The last joint of a robot finger needs its axle. The finger ends in an aluminium fork with reamed 2.00 mm holes; across the fork, the outer seats round those holes are 11.2 mm apart and 4.2 mm in diameter, sunk about 1 mm into the skin. Between the fork's arms the fingertip turns 72° on two bronze bushes of 2.04 mm bore.

The joint carries about 60 N. Fingers rub against goods and each other, so nothing may stand out of the seats, and there is no room in them for a clip. The axle must never work loose. It may be destroyed when the joint is taken apart, which is rare. Plan for 600 a year, in dry, dusty air.

Since the joint is hardly ever opened, a rivet does the job in the least space. It is turned from 304 stainless, which is soft enough for its tail to be spun over into the second head and doesn't rust where the finger is open to the air.

The shank is 2.01 mm: 0.01 mm tight in the fork, so it stays still there, and 0.03 mm free in the bushes, where the tip turns. Two shear planes share 60 N, about 30 / 3.2 = 9 MPa each, so strength doesn't decide the diameter.

Both heads are 3 mm across and 0.5 mm thick, 11.2 mm apart. They lie well inside the 4.2 mm seats and below the skin. To open the joint, one head is drilled off.

The model, in FreeCAD:

```python
"""Joint rivet."""

import FreeCAD as App
import Part
from FreeCAD import Vector

PIN = 2
TIGHT = 0.01
PIN_D = PIN + TIGHT
END_PIN_SEAT = 5.6
Z = Vector(0, 0, 1)


def boss(at, along, d, length):
    return Part.makeCylinder(d / 2, length, Vector(*at), along)


PIN_CHAMFER = 0.2
JOINT_RIVET = dict(grip=2 * END_PIN_SEAT, head=3, thick=0.5)


def rivet(grip, head, thick):
    """As set: its tail is spun over into a second head."""
    part = boss((0, 0, 0), -Z, PIN_D, grip)
    for z, way in ((0, Z), (-grip, -Z)):
        part = part.fuse(boss((0, 0, z), way, head, thick))
    part = part.removeSplitter()
    circles = [e for e in part.Edges if isinstance(e.Curve, Part.Circle)]
    circles.sort(key=lambda e: e.CenterOfMass.z)
    return part.makeChamfer(PIN_CHAMFER, [circles[k] for k in (0, -1)])


result = rivet(**JOINT_RIVET)
Part.show(result)
```
